Guests and kitchen staff see the inside of a delivery robot's two doors, which needs a smooth lining that hides the hollow door skin and wipes clean, 4,000 a year. With x from the centre seam, y rearward from the drive axle and z from the door's mid-height (mm), the skin's inner face is 3.5 inside a plan curve that starts at y = −289, bows at R1300 and turns at R86 from x = 165, save along a raised band, where it lies up to 9 further out; it offers bosses for 3.5 mm tapping screws with faces at (36, −275) and (165, −268), each at z = 0 and ±260. Seal ribs reach to x = 9, link brackets begin at z = ±313, meal trays come forward to y = −238 and round off at R70 from x = 138, and the left and right doors are mirror images.

The lining is a shallow dish that opens toward the skin, moulded in ABS with 2 mm walls. At 4,000 a year one mould pays, and the dish is symmetrical about mid-height, so turned upside down it also fits the mirrored door.

Its back follows the door's curve, 20 mm inside the outline. That leaves 31 mm to the trays at the centre seam and 23 mm where their corners begin, and covers the bosses. The rim runs forward to 4 mm inside the outline, half a millimetre short of the plain skin, so the screws pull on the bosses and not on the rim.

At its rim it spans x = 12 to 201 and 604 mm of height, clear of the seal ribs and 11 mm short of the brackets. Round wells, 8.5 mm across at the floor, sink the six screw heads and bring the floor down to the boss faces. Sides and wells have 2° of draft, and the outer edges are rounded at 4 mm for wiping.

CAD program (build123d, mm):

```python
"""Door inner. Here z counts from the ground, so the door's mid-height, the brief's z = 0, is at 687."""

import math
from functools import cache
from build123d import *

SUB = Mode.SUBTRACT
HALF_W, FRONT_Y, FRONT_R, CORNER_R = 240, -289, 1300, 86
BACK_Y, BACK_R = 68, 222  # where the round back begins, and its radius
WALL = 3
ROOT_R = 0.8
CORNER_X, BACK_X = HALF_W - CORNER_R, HALF_W - BACK_R
CORNER_Y = FRONT_Y + FRONT_R - math.sqrt((FRONT_R - CORNER_R) ** 2 - CORNER_X**2)
BOW = math.asin(CORNER_X / (FRONT_R - CORNER_R))
DOOR_MID = 687
INNER_IN, INNER_WALL, INNER_X, INNER_H, INNER_SCREWS, INNER_SCREW_PITCH = 20, 2, (14, 200), 600, [(36, -275), (165, -268)], 260


def sind(angle):
    return math.sin(math.radians(angle))


def cosd(angle):
    return math.cos(math.radians(angle))


def tand(angle):
    return math.tan(math.radians(angle))


def block(x, y, z):
    """A box between pairs of coordinates."""
    return Solid.make_box(x[1] - x[0], y[1] - y[0], z[1] - z[0], Plane((x[0], y[0], z[0])))


def facing(origin, normal):
    """A sketch plane with its x level, as seen from outside."""
    return Plane(origin, x_dir=Vector(0, 0, 1).cross(Vector(normal)), z_dir=normal)


def slab(plane, width, height, radius, depth, draft=0.0):
    """A rounded rectangle on a plane, drawn out along its normal; it widens by draft."""
    with BuildPart() as p:
        for rise in (0, depth):
            grow = rise * tand(draft)
            with BuildSketch(plane.offset(rise)):
                RectangleRounded(width + 2 * grow, height + 2 * grow, radius + grow)
        loft(ruled=True)
    return p.part


def peg(at, way, d, length, draft=0.0):
    """A round boss, well or pin from its tip, which widens by draft."""
    if draft:
        return Solid.make_cone(d / 2, d / 2 + length * tand(draft), length, Plane(at, z_dir=way))
    return Solid.make_cylinder(d / 2, length, Plane(at, z_dir=way))


def plan(z, inset=0.0):
    """The body's outline at a height, set in all round."""
    r, w, half = CORNER_R - inset, HALF_W - inset, (BOW + math.pi / 2) / 2
    front = lambda side, a: (side * (CORNER_X + r * math.sin(a)), CORNER_Y - r * math.cos(a), z)
    back = lambda side, a: (side * (BACK_X + (BACK_R - inset) * cosd(a)), BACK_Y + (BACK_R - inset) * sind(a), z)
    return Face(Wire([
        Edge.make_three_point_arc(front(-1, BOW), (0, FRONT_Y + inset, z), front(1, BOW)),
        Edge.make_three_point_arc(front(1, BOW), front(1, half), (w, CORNER_Y, z)),
        Edge.make_line((w, CORNER_Y, z), back(1, 0)),
        Edge.make_three_point_arc(back(1, 0), back(1, 45), back(1, 90)),
        Edge.make_line(back(1, 90), back(-1, 90)),
        Edge.make_three_point_arc(back(-1, 90), back(-1, 45), back(-1, 0)),
        Edge.make_line(back(-1, 0), (-w, CORNER_Y, z)),
        Edge.make_three_point_arc((-w, CORNER_Y, z), front(-1, half), front(-1, BOW))]))


def hull(levels, blends=(), smooth=False):
    """The plan lofted through (height, inset) levels, with (height, radius) blends."""
    with BuildPart() as p:
        if len(levels) == 2 and levels[0][1] == levels[1][1]:
            extrude(plan(*levels[0]), levels[1][0] - levels[0][0], dir=(0, 0, 1))
        else:
            loft([plan(*level) for level in levels], ruled=not smooth)
        for z, radius in blends:
            fillet([e for e in p.edges() if all(abs((e @ t).Z - z) < 0.01 for t in (0, 0.5, 1))], radius)
    return p.part


def creases(part, where):
    """The edges at which two faces meet at an angle, as far as their middles pass the test."""
    faces = {}
    for face in part.faces():
        for edge in face.edges():
            faces.setdefault(edge, []).append(face)
    return [e for e, pair in faces.items() if len(pair) == 2 and where(e @ 0.5) and pair[0].normal_at(e @ 0.5).get_angle(pair[1].normal_at(e @ 0.5)) > 3]


def upright_body(inset):
    """The plan, straight up through the whole cabinet."""
    return hull([(200 - inset, inset), (1250 + inset, inset)])


def inner_screws():
    return [(x, y, DOOR_MID + k * INNER_SCREW_PITCH) for k in (-1, 0, 1) for x, y in INNER_SCREWS]


@cache
def door_inner_body(wall):
    """A dish that opens toward the skin."""
    left, right = INNER_X
    with BuildPart() as p:
        add(slab(facing(((left + right) / 2, -225, DOOR_MID), (0, -1, 0)), right - left - 2 * wall, INNER_H - 2 * wall, 16 - wall, 80 + wall, 2))
        add(upright_body(INNER_IN - wall), mode=SUB)
        fillet(creases(p.part, lambda at: at.Y > -290), 4 - wall)
        add([peg((x, y + INNER_WALL - wall, z), (0, 1, 0), 8.5 + 2 * wall, 30, 2) for x, y, z in inner_screws()], mode=SUB)
        if wall:
            fillet(p.edges(Select.NEW), ROOT_R)
    return p.part


def door_inner_trim():
    with BuildPart() as p:
        add(block((-100, 350), (-400, -150), (300, 1100)))
        add(upright_body(WALL + 1), mode=SUB)
    return p.part


def door_inner_holes():
    return [peg((x, y - 2, z), (0, 1, 0), 4, 6) for x, y, z in inner_screws()]


with BuildPart() as p:
    add(door_inner_body(0))
    add(door_inner_body(INNER_WALL), mode=SUB)
    add(door_inner_trim(), mode=SUB)
    add(door_inner_holes(), mode=SUB)

result = p.part
```
